This is the chassis of a pool robot: it carries everything and forms the suction chamber. Sizes in mm: x from the middle, y rearward from the front axle, z from the floor.

- Sealed motor unit: rests at (±50, -27.5) and (±75, 113), z 131.2, and hangs to z 29.5. One point may be pulled up with 112 N.
- Side frames: inner faces at x ±167.4, screwed at y, z = (6, 118), (38, 50), (85, 41), (85, 100), (205, 41), (205, 74).
- Cross brush, 76.4 in diameter, turning at y -26.9, z 38.2.
- A 16 mm drive hub leaves on the right at y 32.4, z 107.6.
- Intake 176 x 26 at y 178. Above it sits a 210 x 136 basket on springs at (±90, 140) and (±90, 244), which may sink by 1.
- Intake plate: screwed under the floor at (±95, 153) and (±95, 203). Its two rubber flaps lie under the drain openings; suction shuts them, and they open as the tub empties.
- Body shells close at z 168 and lift the robot with 150 N at (±185, 115, 139) and (±32, 285, 182).
- The nose is screwed on at (±161, 18, 177). Two foam floats stand on pegs at (±159, 156) and (±159, 196), z 168.
- It must drain when lifted. Pool water; 60,000 a year.

So many fixing points in one wet piece call for a moulding. Polypropylene shrugs off chlorine and is light. Walls are 2.6 mm with 1 degree of draft, opening upward. The bosses for the frames and the drive hub's hole face sideways, so the mould has a slide on each side.

The front is cut away in a tunnel of 40.2 mm radius, which leaves 2 mm round the brush. The floor's top lies at z 27.6, 1.9 mm under the motor unit.

Four towers carry the unit. At their 9 mm tops, round a 3.4 mm screw hole, 112 N makes 112/55 = 2 MPa. Below, they widen to 13 mm and are cored from underneath, so that no thick lump sinks.

The weak spot is the floor round the rear towers' feet. It is 2.6 mm thick, a foot is 16 mm across and the nearest wall stands 77 mm away, so 112 N would bend a plain floor with about 28 MPa, and polypropylene yields at some 30. Each rear foot therefore has eight ribs, 1.6 mm thick and 7 mm high, that reach 15 mm out over the floor. Where they end, 23 mm from the tower's middle, the floor bears 112/(4π) x (2 x 1.1 x ln(77/23) - 1) = 15 N mm per mm, which makes 6 x 15/2.6² = 13 MPa. At the foot, each rib and its strip of floor take 2π/8 x (23 x 15 + 15 x 112/(2π)) = 480 N mm with a section modulus of 31 mm³, which makes 15 MPa. So the ribs roughly halve the stress, and they stay clear of the basket when it sinks.

The intake's rim rises to z 42 and gives a gasket something to grip. Posts inside the springs stop the basket after 0.8 mm. Two slots of 12 x 64 mm in the floor drain the tub, and a flange at z 168 meets the shells.

CAD program (CadQuery, mm):

```python
"""Tub."""

import math
import cadquery as cq

DRAFT, FINE_DRAFT = 1, 0.6
PILOT = {4.2: 3.3, 3.5: 2.7, 2.9: 2.3}  # cored holes for thread-forming screws
BOSS = {4.2: 8.6, 3.5: 7.2, 2.9: 6}
WAIST_Y = 110  # where the body is widest
FULLNESS = 3.3  # of the plan's front: 2 would be an ellipse
HULL = [(90, 190.5, -61, 340, 3.3), (125, 189, -59, 338, 3.2), (160, 186, -56, 335, 3), (190, 179, -52, 331, 2.85), (215, 172, -47, 328, 2.8), (240, 163, -41, 325, 2.8),
        (270, 149, -32, 319, 2.7), (310, 124, -18, 308, 2.6)]  # z, half width, front, rear, fullness of the rear
FLARE = [(0, 7, 198), (45, 8.5, 199), (60, 4.5, 193), (75, 1.5, 178), (90, 0.5, 160), (100, 0, 154), (150, 0, 154)]  # angle from the rear, how far the lower band stands out, its ledge's height
HINGE_X = 32
TRACK_MODULE = 3.5
FRONT_TEETH = 40
TRACK_T = 3
TREAD_H = 2.5
FRONT_R = TRACK_MODULE * FRONT_TEETH / 2  # pitch radius
TAB_BITE = 1.2  # the robot is drawn with its tabs straight, and so this much above the floor
FRONT = (0, TAB_BITE + TREAD_H + TRACK_T / 2 + FRONT_R)  # y, z of the axle
MODULE = 1.5
RING_TEETH = 80
PINION_TEETH = 19
MESH = MODULE * (RING_TEETH - PINION_TEETH) / 2
DRIVE_ANGLE, SCRUBBER_ANGLE = 45, 234  # where the pinions stand, from the rear upward
DRIVE, SCRUBBER = ((MESH * math.cos(math.radians(a)), FRONT[1] + MESH * math.sin(math.radians(a))) for a in (DRIVE_ANGLE, SCRUBBER_ANGLE))
JOURNAL_D = 16
SCRUBBER_D = round(2 * SCRUBBER[1], 1)
TUB_WALL, FLOOR_Z, FLANGE_Z = 2.6, 25, 168
SPRUE_Y, SPRUE_RING = 94, (10, 28, 0.6)  # the sunk ring round the gate under the floor: inside, outside, depth
TUB = (152, (-43, 520, 22), (278, 1500, 45))  # half width; middle, bow and corner radius of the front and the rear
FLANGE_EDGE = [(0, 3.3), (45, 3.5), (90, 3.3), (97, 3.6), (105, 3.6), (112, 2.9), (180, 2.9)]  # angle from the rear, depth under the skin: 0.3 inside the shells, as it parts the suction from the pool
TUNNEL_R = SCRUBBER_D / 2 + 2
FRONT_RIB_PITCH, REAR_RIB_PITCH = 6, 8
FRAME_X = 170
FRAME_T = 2.6
FRAME_SCREWS = [(6, 118), (38, 50), (85, 41), (85, 100), (205, 41), (205, 74)]  # y, z; the first two flank the front wheel's stub
SHELL_SCREW, SHELL_WELL = (115, 139), (HINGE_X, 285, 182)
NOSE_SCREW = (161, 18, 177)
THROAT_Y, THROAT_L, THROAT_W, THROAT_TOP = 178, 176, 26, 42
BELLY_SCREWS = [(95, 153), (95, 203)]
DRAIN_X = (112, 124)
DRAIN_Y = (146, 210)
BASKET_SPRINGS, BASKET_SPRING = [(90, 140), (90, 244)], (0.9, 12, 4, 17.5, 10)
BASKET_GIVE = 0.8  # how far a clogged filter can draw the basket down, onto the springs' posts
FLOAT_PEGS = [(159, 156), (159, 196)]
PEG_D = 4.6
PEG_H = 12
UNIT_RIM_Z = 136
UNIT_FLANGE_T = 4.8
UNIT_SCREWS = [(50, -27.5), (75, 113)]
TOWER_D = 9
FOOT_RIB = (1.6, 7, 23)  # thickness, height and reach from the tower's middle; eight such ribs spread the unit's pull from each rear foot over the floor
BASKET_X = 105
BASKET_Y = (124, 260)


def table(rows, t):
    """The row at t, on curves that pass through the given rows and never overshoot them."""
    t = min(max(t, rows[0][0]), rows[-1][0])
    k = max(i for i in range(len(rows) - 1) if rows[i][0] <= t)
    rate = lambda i, c: (rows[i + 1][c] - rows[i][c]) / (rows[i + 1][0] - rows[i][0])

    def slope(i, c):
        p, q = rate(max(i - 1, 0), c), rate(min(i, len(rows) - 2), c)
        return 2 * p * q / (p + q) if p * q > 0 else 0

    h = rows[k + 1][0] - rows[k][0]
    u = (t - rows[k][0]) / h
    return [(1 + 2 * u) * (1 - u) ** 2 * rows[k][c] + u * (1 - u) ** 2 * h * slope(k, c) + u * u * (3 - 2 * u) * rows[k + 1][c] + u * u * (u - 1) * h * slope(k + 1, c) for c in range(1, len(rows[0]))]


def steps(a, b, n):
    return [a + (b - a) * k / n for k in range(n + 1)]


def sin(a):
    return math.sin(math.radians(a))


def cos(a):
    return math.cos(math.radians(a))


def tan(a):
    return math.tan(math.radians(a))


X = cq.Vector(1, 0, 0)
Z = cq.Vector(0, 0, 1)


def box(u0, u1, v0, v1):
    return [(u0, v0), (u1, v0), (u1, v1), (u0, v1)]


def lofted(plane, *sections):
    """Straight walls from rectangle to rectangle; each is (place along the plane's normal, its four sides)."""
    return cq.Solid.makeLoft([cq.Workplane(plane).workplane(offset=at).polyline(box(*sides)).close().val() for at, *sides in sections], True)


def post(at, way, d, length, draft=FINE_DRAFT):
    """A round post or core pin, d across at its foot, that narrows along its way."""
    return cq.Solid.makeCone(d / 2, d / 2 - length * tan(draft), length, cq.Vector(at), way)


def boss(mouth, way, screw, length):
    """A screw boss from its mouth to the wall that carries it."""
    return post(mouth, way, BOSS[screw], length, -FINE_DRAFT)


def pilot(mouth, way, screw, depth):
    """The cored hole for a thread-forming screw, with its lead-in."""
    lead_in = cq.Solid.makeCone(PILOT[screw] / 2 + 0.6, PILOT[screw] / 2 - 0.2, 0.8, cq.Vector(mouth) - way * 0.1, way)
    return post(mouth, way, PILOT[screw] + 0.1, depth).fuse(lead_in)


def spun(*points):
    """A profile of (radius, z) turned about the z axis."""
    return cq.Workplane("XZ").polyline(points).close().revolve(360, (0, 0, 0), (0, 1, 0))


def pair(places):
    """Places on the +x side, and the same on the other."""
    return [(side * p[0], *p[1:]) for p in places for side in (1, -1)]


def mirrored(*solids):
    return [*solids, *(s.mirror("YZ") for s in solids)]


def together(solids):
    """Several solids on one stack, to be joined or cut at once."""
    return cq.Workplane("XY").newObject(solids)


def bowed_place(plan, way, run, grow=0.0):
    """Point and outward direction on an outline with bowed ends, so far round from the middle of its front (-1) or rear (1)."""
    y, bow, corner = plan[2 if way > 0 else 1]
    meet = math.asin((plan[0] - corner) / (bow - corner))
    on_bow = min(abs(run) / bow, meet)
    turn = min(on_bow + (abs(run) - on_bow * bow) / corner, math.pi / 2)
    straight = abs(run) - on_bow * bow - (turn - on_bow) * corner
    side = math.copysign(1, run)
    out = cq.Vector(side * math.sin(turn), way * math.cos(turn), 0)
    return cq.Vector(side * (bow - corner) * math.sin(on_bow), y - way * (bow - (bow - corner) * math.cos(on_bow) + straight), 0) + out * (corner + grow), out


def bowed(plan, z, grow=0.0):
    """An outline with straight sides, bowed ends and round corners."""
    outline = cq.Workplane("XY", origin=(0, 0, z))
    for way, (_, bow, corner) in ((-1, plan[1]), (1, plan[2])):
        meet = math.asin((plan[0] - corner) / (bow - corner))
        a, b = meet * bow, meet * bow + (math.pi / 2 - meet) * corner
        place = lambda s: bowed_place(plan, way, -way * s, grow)[0].toTuple()[:2]
        outline = outline.lineTo(*place(-b)) if way > 0 else outline.moveTo(*place(-b))
        for middle, end in ((-(a + b) / 2, -a), (0, a), ((a + b) / 2, b)):
            outline = outline.threePointArc(place(middle), place(end))
    return outline.close().val()


def bowed_body(plan, z0, z1, grow=0.0):
    """That outline from z0 to z1; it widens upward, and has its true size at the floor."""
    return cq.Workplane(obj=cq.Solid.makeLoft([bowed(plan, z, grow + (z - FLOOR_Z) * tan(DRAFT)) for z in (z0, z1)], True))


def hull_row(z, wall, rear):
    """Half width, reach from the waist and fullness of the front or the rear at a height."""
    low, row, high = (table(HULL, z + dz) for dz in (-1, 0, 1))
    inset = [wall * math.hypot(1, (b - a) / 2) for a, b in zip(low, high)]
    return (row[0] - inset[0], row[2] - WAIST_Y - inset[2], row[3]) if rear else (row[0] - inset[0], WAIST_Y - row[1] - inset[1], FULLNESS)


def hull_point(angle, z, wall=0.0):
    """The point of the body's side at an angle from the rear, seen from above."""
    half, reach, full = hull_row(z, wall, cos(angle) > 0)
    r = (abs(sin(angle) / half) ** full + abs(cos(angle) / reach) ** full) ** (-1 / full)
    return cq.Vector(r * sin(angle), WAIST_Y + r * cos(angle), z)


def hull_x(y, z, wall=0.0):
    half, reach, full = hull_row(z, wall, y > WAIST_Y)
    return half * (1 - abs((y - WAIST_Y) / reach) ** full) ** (1 / full)


FLOOR_TOP = FLOOR_Z + TUB_WALL
UNIT_SEAT_Z = UNIT_RIM_Z - UNIT_FLANGE_T
SHELL_SEAT_X = hull_x(*SHELL_SCREW) - 3.1  # where the tub's boss bears on the side shell


def tunnel(r):
    """The room over and behind the scrubber."""
    y, z = SCRUBBER
    top, middle, end = ((y + r * cos(a), z + r * sin(a)) for a in (90, 47, 4))
    return (
        cq.Workplane("YZ", origin=(-200, 0, 0))
        .moveTo(-90, 0)
        .lineTo(-90, z + r)
        .lineTo(*top)
        .threePointArc(middle, end)
        .lineTo(end[0] + end[1] * tan(4), 0)
        .close()
        .extrude(400)
    )


def wall_rib(way, run, z0):
    at, out = bowed_place(TUB, way, run, (z0 - FLOOR_Z) * tan(DRAFT))
    section = cq.Workplane(cq.Plane(at + Z * z0, out, Z)).polyline([(-0.5, -2.1), (1.3, -0.6), (1.3, 0.6), (-0.5, 2.1)]).close().val()
    return cq.Solid.extrudeLinear(section, [], (Z + out * tan(DRAFT)) * (FLANGE_Z - 2 - z0))


def guide(a, b, side):
    """A fin that leads the basket home, from its nose at a back to b."""
    length = math.dist(a, b)
    plane = cq.Plane((*a, 0), (b[0] - a[0], b[1] - a[1], 0), (0, 0, 1))
    return lofted(plane, (FLOOR_TOP - 1, 0, length, -1.3, 1.3), (52, 0.3, length, -0.95, 0.95), (62, 6, length - side, -0.8, 0.8))


def throat(z, grow):
    """The throat's outline at a height, its sides moved outward by grow."""
    return cq.Workplane("XY", origin=(0, THROAT_Y, z)).rect(THROAT_L - 4, THROAT_W - 4).offset2D(2 + grow).val()


gap = lambda a: table(FLANGE_EDGE, abs(a))[0] - table(FLARE, abs(a))[0] * min(max((table(FLARE, abs(a))[1] - FLANGE_Z + 4) / 9, 0), 1)
towers = [(x, y, FLOOR_Z if y > 0 else SCRUBBER[1] + TUNNEL_R + 0.5) for x, y in pair(UNIT_SCREWS)]
shell_x, frame_x, wall_x = SHELL_SEAT_X, FRAME_X - FRAME_T, TUB[0] - 0.5

tub = bowed_body(TUB, FLOOR_Z, FLANGE_Z - 1).faces("<Z").edges().fillet(5)
tub = tub.union(together([wall_rib(-1, FRONT_RIB_PITCH * k, 70) for k in range(-21, 22)] + [wall_rib(1, REAR_RIB_PITCH * k, FLOOR_Z + 8) for k in range(-30, 31) if abs(k) < 23 or abs(k) > 24]))
tub = tub.cut(tunnel(TUNNEL_R))

flange = (
    cq.Workplane("XY")
    .spline([hull_point(a, FLANGE_Z, gap(a)) for a in steps(-180, 180, 48)[:-1]], periodic=True, parameters=[float(k) for k in range(49)], makeWire=True)
    .extrude(-TUB_WALL)
)
tub = tub.union(flange)
tub = tub.union(together(mirrored(
    *(boss((frame_x, *c), -X, 4.2, frame_x - wall_x) for c in FRAME_SCREWS),
    boss((shell_x, *SHELL_SCREW), -X, 4.2, shell_x - wall_x),
    lofted("YZ", (wall_x, SHELL_SCREW[0] - 1.3, SHELL_SCREW[0] + 1.3, SHELL_SCREW[1], FLANGE_Z - 1), (shell_x - 6, SHELL_SCREW[0] - 1, SHELL_SCREW[0] + 1, SHELL_SCREW[1], FLANGE_Z - 1)),
)))

room = bowed_body(TUB, FLOOR_TOP, FLANGE_Z + 1, -TUB_WALL).faces("<Z").edges().fillet(2)
tub = tub.cut(room.cut(tunnel(TUNNEL_R + TUB_WALL)))

throat_wall = cq.Solid.makeLoft([throat(z, TUB_WALL - (z - FLOOR_TOP + 1) * tan(FINE_DRAFT)) for z in (FLOOR_TOP - 1, THROAT_TOP)], True)
tub = tub.union(together(
    [throat_wall]
    + [post((x, y, UNIT_SEAT_Z), -Z, TOWER_D, 15, -DRAFT) for x, y, _ in towers]
    + [post((x, y, UNIT_SEAT_Z - 13), -Z, 13, UNIT_SEAT_Z - 14 - z, -DRAFT) for x, y, z in towers]
))

thick, high, reach = FOOT_RIB
slim = (high + 1) * tan(FINE_DRAFT)
foot_rib = lofted("XY", (FLOOR_TOP - 1, 7, reach, -thick / 2, thick / 2), (FLOOR_TOP + high, 7 + slim, reach - slim, slim - thick / 2, thick / 2 - slim))  # starts inside the tower's wall
tub = tub.union(together([foot_rib.moved(cq.Location((x, y, 0), (0, 0, 1), 45 * k)) for x, y, z in towers if z == FLOOR_Z for k in range(8)]))

coil_bore = BASKET_SPRING[1] - 2 * BASKET_SPRING[0]  # a collar at the post's foot holds the spring's end coil, and the other coils run clear
spring_post = spun((0, 0), (coil_bore / 2 + 0.18, 0), (coil_bore / 2 + 0.18, 1.5), (coil_bore / 2 - 0.2, 2.5), (coil_bore / 2 - 0.35, BASKET_SPRING[4] - BASKET_GIVE), (0, BASKET_SPRING[4] - BASKET_GIVE))
tub = tub.union(together(
    [spring_post.translate((*c, FLOOR_TOP)).val() for c in pair(BASKET_SPRINGS)]
    + [boss((x, y, FLOOR_TOP + 7), -Z, 3.5, 8) for x, y in pair(BELLY_SCREWS)]
    + [boss(c, -Z, 4.2, c[2] - FLANGE_Z + 1) for c in pair([SHELL_WELL])]
))
tub = tub.union(together(mirrored(
    *(guide((BASKET_X + 0.4, y), (wall_x - 0.3, y), 0) for y in (BASKET_SPRINGS[0][1], 232)),
    guide((60, BASKET_Y[1] + 0.4), (60, TUB[2][0] - 2.5), 0),
    guide((45, BASKET_Y[0] - 0.4), (45, 108), 3),
)))

x, y, z = NOSE_SCREW
notch = (
    cq.Workplane("XZ")
    .moveTo(x - 2.4, z + 6)
    .lineTo(x - 2.2, z)
    .threePointArc((x, z - 2.2), (x + 2.2, z))
    .lineTo(x + 2.4, z + 6)
    .close()
    .extrude(50, both=True)
)
nose_lug = lofted("XY", (FLANGE_Z - 1, x - 6.5, x + 6.5, y, y + TUB_WALL), (z + 5, x - 6, x + 6, y, y + TUB_WALL)).cut(notch.val())
tub = tub.union(together(mirrored(nose_lug, *(post((*c, FLANGE_Z), Z, PEG_D, PEG_H) for c in FLOAT_PEGS))))

throat_room = cq.Solid.makeLoft([throat(z, (THROAT_TOP + 1 - z) * tan(FINE_DRAFT)) for z in (THROAT_TOP + 1, FLOOR_Z - 1)], True)
journal = cq.Solid.makeCylinder((JOURNAL_D + 1.5) / 2, 12, cq.Vector(-wall_x + 5, *DRIVE), -X)
tub = tub.cut(together([throat_room, journal] + [post((x, y, UNIT_SEAT_Z - 16), -Z, 8, UNIT_SEAT_Z - 14 - z, -DRAFT) for x, y, z in towers]))
tub = tub.cut(together(
    [pilot((x, y, UNIT_SEAT_Z), -Z, 4.2, 18) for x, y, _ in towers]
    + [pilot((x, y, FLOOR_Z), Z, 3.5, 14) for x, y in pair(BELLY_SCREWS)]
    + [pilot(c, -Z, 4.2, 14.5) for c in pair([SHELL_WELL])]
    + [post((x, y, FLOOR_TOP), Z, 5.4, BASKET_SPRING[4], -DRAFT) for x, y in pair(BASKET_SPRINGS)]
))

drain = cq.Workplane("XY", origin=(0, 0, FLOOR_Z - 1)).polyline(box(*DRAIN_X, *DRAIN_Y)).close().extrude(TUB_WALL + 2).edges("|Z").fillet(2)
tub = tub.cut(together(mirrored(
    *(pilot((frame_x, *c), -X, 4.2, 14.5) for c in FRAME_SCREWS),
    pilot((shell_x, *SHELL_SCREW), -X, 4.2, shell_x - wall_x - 3),
    drain.val(),
)))

inside, outside, deep = SPRUE_RING
tub = tub.cut(spun((inside / 2, 0), (outside / 2, 0), (outside / 2 - deep, deep), (inside / 2 + deep, deep)).translate((0, SPRUE_Y, FLOOR_Z)))

result = tub
```
